Beginners fly this quadcopter into walls, and this part, one for each rotor and 240,000 a year, has to meet the wall before the blades do. Measured from the rotor axis and from the pod's joint plane, the blades reach a radius of 117.5 mm with their tips no lower than 34 mm, the neighbouring rotors stand 254.6 mm away, at 135° to either side of the outward direction, with guards of their own, and at 45° to that direction nothing may pass 127.7 mm. The pod, of 22 mm radius, has a notch from -6.5 mm up to the joint plane, 64° to each side of the outward direction, with two seats at -6.5 mm, radius 11.8 mm and ±33°, where 2 mm tapping screws stand 6 mm up from below; the load is 20 N on the outermost edge, and the buyer fits the part from outside.

It should flex and come back, yet never rise into the blades, so it is moulded in nylon with 30% glass: polypropylene would be too weak and too soft for the push. It weighs some 16 g, where lower spokes in polypropylene would make it 8 g.

A full ring would touch the neighbours' rings and guard sides that meet no flat wall, so the rim is an arc of 55° each way. That covers the two points, 45° off the arm, where a flat wall touches. The rim's outer edge is at 127.5 mm, 10 mm beyond the blade tips.

Rim and spokes are rounded bars that taper up and down from their middle, where the mould parts. The rim is 3 x 5.6 mm. Three spokes widen into it, and they climb from the pod to a rim centre at 19.5 mm, so the blades pass 12 mm above. The spokes are 8 mm high between radii of 36 and 110 mm, and fall to 5 mm at their ends, to fit the notch and the rim.

The strap fills the notch flush. Two tongues reach inward to bosses 6.2 mm high, which take the screws' full 6 mm. Each tongue widens, at its full 3.6 mm thickness, along the strap to the strap's end.

A polypropylene spoke of 105 mm, 5 mm high, would buckle somewhere between 11 N (pinned) and 45 N (clamped). In the nylon and 8 mm high it holds about 11 x 6/1.4 x 8/5 = 75 N even if pinned, with moduli of 6 and 1.4 GPa. But the 20 N push also bends the spokes: it acts 22.7 mm above their roots, and a flat wall touches only 10° from an outer spoke, which takes most of the 20 x 22.7 = 454 N mm. At a height of 5 mm that is about 40 MPa, where polypropylene yields at 30 to 35, and even an elastic spoke of it would bend up by some 60 mm, into the blades. The nylon bears that stress, and at 8 mm the spoke bends up by about 60 x (5/8)³ x 1.4/6 = 3.4 mm, and by some 0.6 mm more for its lower root. That alone is not enough: with narrow tongues the strap, some 2 mm thick and 6.35 mm high, would carry the same 454 N mm as twist over the 8 mm from tongue to outer spoke. That would be 454 / (0.27 x 6.35 x 2²) = 66 MPa of shear, about all that such nylon bears when moist, and the twist of 7° would lift the rim by another 13 mm. So each tongue widens behind the outer spoke's root, where the pod is empty. Some 9 mm wide there, it bends at 454 / (9 x 3.6² / 6) = 23 MPa; its bending and the strap's 0.15 mm of play below the joint plane add about 1.8 mm each, so the rim rises by about 3.4 + 0.6 + 1.8 + 1.8 = 7.6 mm of the 12. The 20 N push must still be tested, and on a whole pod, for the pod's cover has to hold the strap down against some 454 / 9 = 50 N.

CAD program (CadQuery, mm):

```python
"""Guard."""

from math import cos, radians, sin, sqrt, tan
import cadquery as cq

DRAFT = 1  # degrees
POD_R = 22
GUARD_R = 126
GUARD_ARC = 55  # degrees each way
GUARD_BAR = (3, 5.6)  # wide, high
SPOKE = [(20.5, -3.2), (42, -0.3), (67, 3.8), (90, 8.8), (108, 14), (GUARD_R, 19.5)]  # radius, height
SPOKE_H = 8  # height of the spokes, but for their ends, which fit the notch and the rim
SPOKE_ROOT = 56  # degrees at which the outer spokes leave the strap
SPOKE_BLENDS = (6, 3.5)  # radii by which the middle spoke and the outer ones run into the rim
STRAP_ARC, STRAP_Z, STRAP_INNER = 64, (-6.5, -0.15), 19.7  # the strap lies flush in a notch of the lower shell
GUARD_SCREW = (11.8, 33)  # radius, degrees each way
TONGUE_T = 3.6
GUARD_BOSS_H = 6.2
PILOT_D = 1.6
BOSS_D = 4.4


def polar(radius, angle):
    return radius * cos(radians(angle)), radius * sin(radians(angle))


def faired(rows, stations):
    """The rows at the given values of their first column, on curves that never overshoot them."""
    steps = [b[0] - a[0] for a, b in zip(rows, rows[1:])]
    rates = [[(v - u) / h for u, v in zip(a, b)] for a, b, h in zip(rows, rows[1:], steps)]
    slopes = [rates[0], *([2 * p * q / (p + q) if p * q > 0 else 0 for p, q in zip(a, b)] for a, b in zip(rates, rates[1:])), rates[-1]]
    out = []
    for station in stations:
        k = sum((station - row[0]) / steps[0] > 0 for row in rows[1:-1])
        t, h = (station - rows[k][0]) / steps[k], steps[k]
        out.append([(1 + 2 * t) * (1 - t) ** 2 * a + t * (1 - t) ** 2 * h * p + t * t * (3 - 2 * t) * b + t * t * (t - 1) * h * q for a, b, p, q in zip(rows[k], rows[k + 1], slopes[k], slopes[k + 1])])
    return out


def spaced(first, last, count):
    return [first + (last - first) * k / (count - 1) for k in range(count)]


def bosses(places, d, root, tip, draft=0.6):
    """Round bosses or core pins from root to tip, d across at the tip."""
    big = d / 2 + abs(tip - root) * tan(radians(draft))
    cone = cq.Solid.makeCone(*((big, d / 2) if tip > root else (d / 2, big)), abs(tip - root))
    return cq.Workplane(origin=(0, 0, min(root, tip))).pushPoints(places).eachpoint(lambda loc: cone.moved(loc))


def pilots(places, mouth, floor):
    """Cored holes for screws that form their own thread; they have their size halfway down."""
    return bosses(places, PILOT_D - abs(floor - mouth) * tan(radians(0.6)), mouth, floor)


def sector(inner, outer, arc, z):
    a, b = ([polar(radius, t) for t in (-arc / 2, 0, arc / 2)] for radius in (inner, outer))
    return (
        cq.Workplane(origin=(0, 0, z))
        .moveTo(*a[0])
        .threePointArc(a[1], a[2])
        .lineTo(*b[2])
        .threePointArc(b[1], b[0])
        .close()
        .val()
    )


GUARD_SCREWS = [polar(GUARD_SCREW[0], way * GUARD_SCREW[1]) for way in (1, -1)]


def spoke_z(radius):
    return faired(SPOKE, [radius])[0][1]


def bar_section(place, heading, wide, high):
    """A guard's bar: a rounded oblong that tapers up and down from its middle."""
    across = cq.Vector(heading.y, -heading.x, 0).normalized() * (wide / 2)
    quarter = [(0, 1), (0.6, 0.9), (0.9, 0.55)]
    half = [*quarter, (1, 0), *[(u, -v) for u, v in quarter[:0:-1]]]
    points = [place + across * (way * u) + cq.Vector(0, 0, way * v * high / 2) for way in (1, -1) for u, v in half]
    return cq.Wire.assembleEdges([cq.Edge.makeSpline(points, periodic=True, parameters=list(range(len(points) + 1)))])


def spoke(root, tip):
    a, b = cq.Vector(*polar(SPOKE[0][0], root)), cq.Vector(*polar(GUARD_R - 0.2, tip))
    places = [a + (b - a) * t for t in spaced(0, 1, 12)]
    end_h = GUARD_BAR[1] - 0.6
    sizes = faired([(0, 4.2, end_h), (0.15, 3.4, SPOKE_H), (0.85, 3.2, SPOKE_H), (1, 3.4, end_h)], spaced(0, 1, 12))
    return cq.Solid.makeLoft([bar_section(p + cq.Vector(0, 0, spoke_z(p.Length)), b - a, wide, high) for p, (_, wide, high) in zip(places, sizes)])


def spoke_blend(radius, ways):
    """Where a spoke along +x widens into the rim, toward one side or both."""
    rim = GUARD_R - GUARD_BAR[0] / 2
    sections = []
    for r in spaced(rim - radius - 0.5, rim + 1, 9):
        run = min(max(r - rim + radius, 0), 0.97 * radius)
        left, right = (1.4 + (radius - sqrt(radius**2 - run**2)) * (way in ways) for way in (1, -1))
        sections.append(bar_section(cq.Vector(r, (left - right) / 2, spoke_z(r)), cq.Vector(1, 0, 0), left + right, GUARD_BAR[1] - 1))
    return cq.Solid.makeLoft(sections, True)


rim_z = SPOKE[-1][1]
low, high = STRAP_Z
strap = (
    cq.Workplane("XZ")
    .polyline([(STRAP_INNER, low), (POD_R - 1.1, low), (POD_R + 0.1, SPOKE[0][1]), (POD_R - 0.1, high), (STRAP_INNER + 0.15, high)])
    .close()
    .revolve(360, (0, 0, 0), (0, 1, 0))
)

# where an outer spoke meets the rim
top = GUARD_BAR[1] / 2 + 0.15
knuckle = (
    cq.Workplane("XZ")
    .spline([(1, -top), (1.9, -0.6 * top), (2.15, 0), (1.9, 0.6 * top), (1, top)])
    .lineTo(0, top)
    .lineTo(0, -top)
    .close()
    .revolve(360, (0, 0, 0), (0, 1, 0))
)

rim_face = cq.Face.makeFromWires(bar_section(cq.Vector(GUARD_R, 0, rim_z), cq.Vector(0, 1, 0), *GUARD_BAR))
rim = cq.Workplane(obj=cq.Solid.revolve(rim_face, 2 * GUARD_ARC, cq.Vector(0, 0, 0), cq.Vector(0, 0, 1)))

guard = strap.intersect(
    cq.Solid.makeLoft([sector(10, 30, 2 * STRAP_ARC, low - 1), sector(10, 30, 2 * STRAP_ARC - 1.2, high + 1)], True)
)
guard = guard.union(rim.rotate((0, 0, 0), (0, 0, 1), -GUARD_ARC))

# tongues that reach into the pod
tongues = (
    cq.Workplane(origin=(0, 0, low))
    .pushPoints([(x + POD_R / 2, y) for x, y in GUARD_SCREWS])
    .slot2D(POD_R + BOSS_D + 1, BOSS_D + 1)
    .extrude(TONGUE_T, taper=DRAFT)
)
# they widen to the strap's ends, so that the outer spokes don't twist it
for way, (x, y) in zip((1, -1), GUARD_SCREWS):
    tongues = tongues.union(
        cq.Workplane(origin=(0, 0, low))
        .polyline([(x - BOSS_D / 2, y), (POD_R, y), (POD_R, way * POD_R), polar(POD_R, way * STRAP_ARC)])
        .close()
        .extrude(TONGUE_T, taper=DRAFT)
    )
tongues = tongues.intersect(cq.Workplane(origin=(0, 0, low)).circle(STRAP_INNER + 0.6).extrude(TONGUE_T))
guard = guard.union(tongues)

guard = guard.union(bosses(GUARD_SCREWS, BOSS_D, low, low + GUARD_BOSS_H))
guard = guard.cut(pilots(GUARD_SCREWS, low + GUARD_BOSS_H, low))

for way in (1, -1):
    guard = guard.union(knuckle.translate((*polar(GUARD_R - 0.4, way * GUARD_ARC), rim_z)))
for way in (1, 0, -1):
    guard = guard.union(cq.Workplane(obj=spoke(way * SPOKE_ROOT, way * GUARD_ARC)))
    blend = cq.Workplane(obj=spoke_blend(SPOKE_BLENDS[abs(way)], [-way] if way else [1, -1]))
    guard = guard.union(blend.rotate((0, 0, 0), (0, 0, 1), way * GUARD_ARC))

result = guard
```
